- Closes the rear of a servo motor over its encoder and carries the encoder's receptacle.
- Datum: motor axis and the rear housing's end face. Distances run rearward.
- Housing: round collar of 63.85 mm, 5.5 mm long, with an O-ring; four M3 threads on a 76 mm circle at 45° to the receptacle's side.
- Encoder inside: 35 mm diameter, back at 30.4 mm. Its plug, 11 mm off centre, reaches 34.4 mm.
- Receptacle: 25 mm square flange seated 28 mm from the axis, 22 mm back; 12.8 mm pilot, 16 mm O-ring, four M2.5 at ±9.9 mm. A 6 × 8 mm plug on six leads passes through its hole.
- Load: a fitter turning the outlet, and pull on the cable.
- Hose water, IP65, 0 to 40 °C.
- Quantity: 20,000 a year.

The cover is a closed cup with a flat on one side, and 20,000 a year pay for a die, so it is cast in A380 with 2 mm walls and 2° of draft on the cap. Only the 64 mm seat, the joint face, the receptacle's pad and the holes are machined.

The cap is 40.4 mm across at its end, close round the encoder, and the whole is 38.5 mm long, which leaves 2.1 mm behind the plug. A ridge 28 mm wide crosses the cap and grows into the pad, so the square flange has a full seat.

The receptacle's screws lie outside its O-ring, so a through hole would leak. Two inner ribs thicken the wall there: from 3.8 to 8.1 mm at the rear pair and, because of the draft, from 3.1 to 7.6 mm at the front pair. The blind threads, drilled about 6.3 mm deep with the point, stay closed, with 1.3 mm left at the front pair. Four ears, 4 mm thick, take the M3 screws outside the collar's O-ring.

The part in CadQuery (millimetres):

```python
"""Encoder cover. Origin on the motor's axis at its open end; the rear is toward -z, and the receptacle is on +x.

BODY_END_Z, COVER_END_Z and the receptacle's z are measured from the motor's front mounting face, 165 mm ahead of the origin.
"""

import cadquery as cq
import math

FRAME = 90                      # the motor's width; here only a length that reaches past the part
BODY_END_Z, COVER_END_Z = -165, -203.5
STOCK = 0.5                     # on die-cast faces that are machined
LEAD = 0.5                      # lead-in chamfers
ROOT_R = 0.6                    # at the feet of cast bosses and ribs
REGISTER_L = 5.5
COVER_REGISTER_D = 64           # the seat's bore, over the housing's collar
CAP_R, CAP_EDGE_R, CAP_DRAFT, COVER_WALL = 20.2, 2, 2, 2
RIDGE_R, RIDGE_W = 21.8, 28
PAD_WALL, RIB_WALL, RIB_GAP = 4, 8.3, 12.6  # under the connector, and at the two ribs that take its screws; at the closed end, since draft thins both walls toward the open one
SKIRT_R, SKIRT_L, EAR_R, EAR_T, COVER_PCD = 34.6, 8.7, 3.6, 4, 76
SIGNAL = dict(z=-187, pad=28)
SOCKET_W = 25
SOCKET_PITCH = 19.8
SOCKET_HOLE = 13
SOCKET_THREAD_L = 4.6           # blind, since the screws lie outside the O-ring
PAD_EDGE = SOCKET_W / 2 + 0.3
CLEAR = {2.5: 2.9, 3: 3.4, 4: 4.5}
PITCH = {2.5: 0.45, 3: 0.5, 4: 0.7, 6: 1}


def polar(r, angle):
    return r * math.cos(math.radians(angle)), r * math.sin(math.radians(angle))


def pinwheel(x, y):
    return [(x, y), (-y, x), (-x, -y), (y, -x)]


def slope(height, angle):
    return height * math.tan(math.radians(angle))


COVER_SCREWS = pinwheel(*polar(COVER_PCD / 2, 45))
SOCKET_SCREWS = pinwheel(SOCKET_PITCH / 2, SOCKET_PITCH / 2)


def turned(points, edge=0):
    """A solid of revolution from a closed outline through (radius, z); edge rounds its lower end."""
    solid = cq.Workplane("XZ").polyline(points).close().revolve(360, (0, 0, 0), (0, 1, 0))
    return solid.faces("<Z").edges().fillet(edge) if edge else solid


def rounded_rect(width, height, radius):
    return cq.Sketch().rect(width, height).vertices().fillet(radius)


def inside_corners(part):
    """The sharp hollow edges."""
    body = part.solids().val()

    def hollow(edge):
        middle = edge.positionAt(0.5)
        normals = [face.normalAt(middle) for face in edge.ancestors(body, "Face").Faces()]
        step = normals[0] - normals[-1]
        return step.Length > 0.3 and body.isInside(middle + step * 0.03)

    return part.edges().filter(hollow)


def blind_thread(d, depth):
    """A tapped hole below z = 0, with the rest of its tap drill's hole."""
    core, drilled = (d - PITCH[d]) / 2, depth + 3 * PITCH[d]
    return turned([(0, 0), (d / 2, 0), (d / 2, -depth), (core, -depth), (core, -drilled), (0, -drilled - slope(core, 20))])


COVER_L = BODY_END_Z - COVER_END_Z
COVER_SEAT = [(COVER_REGISTER_D / 2 + LEAD, 0), (COVER_REGISTER_D / 2, -2 * LEAD), (COVER_REGISTER_D / 2, -REGISTER_L - 0.3)]


def cap(less, pad):
    """The cap, or the room in it: round, with a ridge across it that grows into the connector's pad."""
    end, length, edge = less - COVER_L, COVER_L - SKIRT_L, CAP_EDGE_R - less / 2

    def barrel(r):
        return turned([(0, end), (r - less, end), (r - less + slope(length, CAP_DRAFT), end + length), (0, end + length)], edge)

    ridge = (
        cq.Workplane("XY", origin=(pad - FRAME / 2, 0, end))
        .placeSketch(rounded_rect(FRAME, RIDGE_W - 2 * less, edge + 0.2))
        .extrude(length, taper=-CAP_DRAFT)
        .faces("<Z").edges().fillet(edge)
    )
    beyond = (
        cq.Workplane("XY", origin=(-FRAME / 2, 0, end + length / 2))
        .box(FRAME, FRAME, length + 2)
        .cut(barrel(RIDGE_R))
    )
    return ridge.cut(beyond).union(barrel(CAP_R))


def cover_casting():
    seat, shoulder = COVER_REGISTER_D / 2 - STOCK, COVER_WALL - SKIRT_L
    skirt = turned([(0, STOCK), (SKIRT_R, STOCK), (SKIRT_R - 0.3, -SKIRT_L), (0, -SKIRT_L)], 1.5)
    ears = (
        cq.Workplane("XY", origin=(0, 0, STOCK))
        .polarArray(COVER_PCD / 2 - 3, 45, 360, 4)
        .slot2D(6 + 2 * EAR_R, 2 * EAR_R)
        .extrude(-EAR_T - STOCK, taper=3)
    )
    bore = turned([(0, STOCK), (seat + 0.2, STOCK), (seat - 0.2, shoulder), (0, shoulder)], 0.6)
    rib = (
        cq.Workplane("XY", origin=(SIGNAL["pad"] - RIB_WALL + RIDGE_W / 2, (RIB_GAP + RIDGE_W) / 2, -COVER_L))
        .placeSketch(rounded_rect(RIDGE_W, RIDGE_W, 2.2))
        .extrude(COVER_L, taper=1.5)
    )
    room = cap(COVER_WALL, SIGNAL["pad"] - PAD_WALL).cut(rib).cut(rib.mirror("XZ"))
    casting = cap(0, SIGNAL["pad"] + 0.3).union(skirt).union(ears).cut(bore).cut(room)
    return inside_corners(casting).fillet(ROOT_R)


cover = (
    cover_casting()
    .cut(turned([(0, 2), (FRAME, 2), (FRAME, 0), *COVER_SEAT, (0, COVER_SEAT[-1][1])]))
    .copyWorkplane(cq.Workplane("XY"))
    .pushPoints(COVER_SCREWS)
    .hole(CLEAR[3])
)

# Pad for the encoder connector
pad = cq.Plane(origin=(SIGNAL["pad"], 0, SIGNAL["z"] - BODY_END_Z), xDir=(0, 0, -1), normal=(1, 0, 0))
facing = cq.Workplane(pad).center(FRAME / 2 - PAD_EDGE, 0).rect(FRAME, FRAME).extrude(2)
socket_hole = cq.Workplane(pad).circle(SOCKET_HOLE / 2).extrude(-PAD_WALL - 1)
thread = blind_thread(2.5, SOCKET_THREAD_L).val()
threads = cq.Workplane(pad).pushPoints(SOCKET_SCREWS).eachpoint(lambda loc: thread.moved(loc), True)

result = cover.cut(facing).cut(socket_hole).cut(threads)
```
